Through the floor of a chamber that holds formalin, alcohols, xylene and hot wax, a gearmotor below must turn a basket carrier at 10 rpm. You design the shaft; 400 a year.

z = 0 is the lower face of the chamber's boss, up is into the chamber.
- Ball bearing 6001 (12 x 28 x 8), z 0 to 8. It must also hold the shaft endways, up and down.
- Lip seal for a 14 mm shaft, z 21 to 28, already in place when the shaft goes in from above.
- Chamber floor at z = 35, with a 15 mm hole.
- A square driving plate, 5 mm thick with a 10.2 mm hole, to be welded on with its top at z = 47.
- Motor with a hollow hub, 12 mm bore, with a flat 4.55 mm from the axis, gripping from z -6 to -24. It gives up to 4 N m. Between boss and hub there is a space 4 mm deep and 25 mm wide.

The upper end stands in every reagent, so the shaft is turned from stainless 316, which can also be welded to the driving plate.

A 10 mm spigot from z = 42 to 47 takes the plate, which lands on the 14 mm shoulder below. The 14 mm part runs through floor and seal. It keeps its full 14 mm down to z = 8, where its step rests on the bearing's inner ring. From there down the shaft is 12 mm.

A 6001 needs a shoulder of at least 14 mm, so the shaft has no taper to lead the seal lips on. A short one, from 14 to 13.2 mm, would fail at both tasks. Free seal lips are about 1 mm tighter than their shaft, so the 13.2 mm edge could cut them and let reagents down to the bearing and motor; a lead-in for 14 mm should start at about 12 mm. And of the 0.6 mm step that remained, the ring's rounded corner would leave 0.3 mm at most; of the full 1 mm step it leaves up to 0.7 mm.

Put the shaft through the seal with a smooth sleeve over its 12 mm part, 14.2 mm outside and with a nose that tapers to 12 mm below the shaft's end. Draw the sleeve off below, and only then fit the bearing: press on both its rings at once, with the shaft held down from above.

A groove, 9 mm at its bottom and 1.15 mm wide, lies right under the bearing. A retaining clip in it stops the shaft from lifting when baskets are pulled out. The last 16 mm have a flat 4.5 mm from the axis for the hub.

The torque passes the groove, the thinnest section: 16 x 4,000 / (π x 9³) = 28 MPa, which is low for 316.

The part in build123d (millimetres):

```python
"""Drive shaft. Here z = 0 is the chamber's rim, 245 mm above the brief's z = 0."""

from build123d import *

CUT = Mode.SUBTRACT
THICK = 2
BOSS_Z = -245
CARRIER_Z = -196
DOG_T = 5
BEARING_BORE = 12
BEARING_W = 8
SEAL_SHAFT = 14
TAIL = 22
FLAT = 4.5
FLAT_LENGTH = 16


def block(x0, x1, y0, y1, z0, z1, mode=Mode.ADD):
    with Locations(((x0 + x1) / 2, (y0 + y1) / 2, (z0 + z1) / 2)):
        Box(abs(x1 - x0), abs(y1 - y0), abs(z1 - z0), mode=mode)


def plan(points):
    """A polygon; a third number rounds that corner."""
    with BuildSketch() as sketch:
        Polygon(*[p[:2] for p in points], align=None)
        for x, y, radius in [p for p in points if len(p) == 3]:
            fillet(sketch.vertices().sort_by_distance((x, y, 0))[0], radius)
    return sketch.sketch


def turned(points, mode=Mode.ADD, places=((0, 0),)):
    """A profile of (r, z), revolved at each place."""
    ring = revolve(Plane.XZ * plan(points), Axis.Z, mode=Mode.PRIVATE)
    with Locations(*places):
        add(ring, mode=mode)


def motor_end(z, way):
    """The flat by which a gearmotor drives a shaft that ends at z."""
    block(FLAT, 10, -10, 10, z, z - way * FLAT_LENGTH, CUT)


SHAFT_END, SHAFT_TOP = BOSS_Z - TAIL, CARRIER_Z - THICK
SHAFT_PROFILE = [(5, SHAFT_TOP), (5, SHAFT_TOP - DOG_T), (SEAL_SHAFT / 2, SHAFT_TOP - DOG_T),
                 (SEAL_SHAFT / 2, BOSS_Z + BEARING_W), (BEARING_BORE / 2, BOSS_Z + BEARING_W),     # a full step for the bearing; a sleeve leads the seal on
                 (BEARING_BORE / 2, SHAFT_END + 0.5), (BEARING_BORE / 2 - 0.5, SHAFT_END)]

with BuildPart() as part:
    turned([(0, SHAFT_TOP), *SHAFT_PROFILE, (0, SHAFT_END)])
    turned([(4.5, BOSS_Z), (7, BOSS_Z), (7, BOSS_Z - 1.15), (4.5, BOSS_Z - 1.15)], CUT)
    motor_end(SHAFT_END, -1)

result = part.part
```
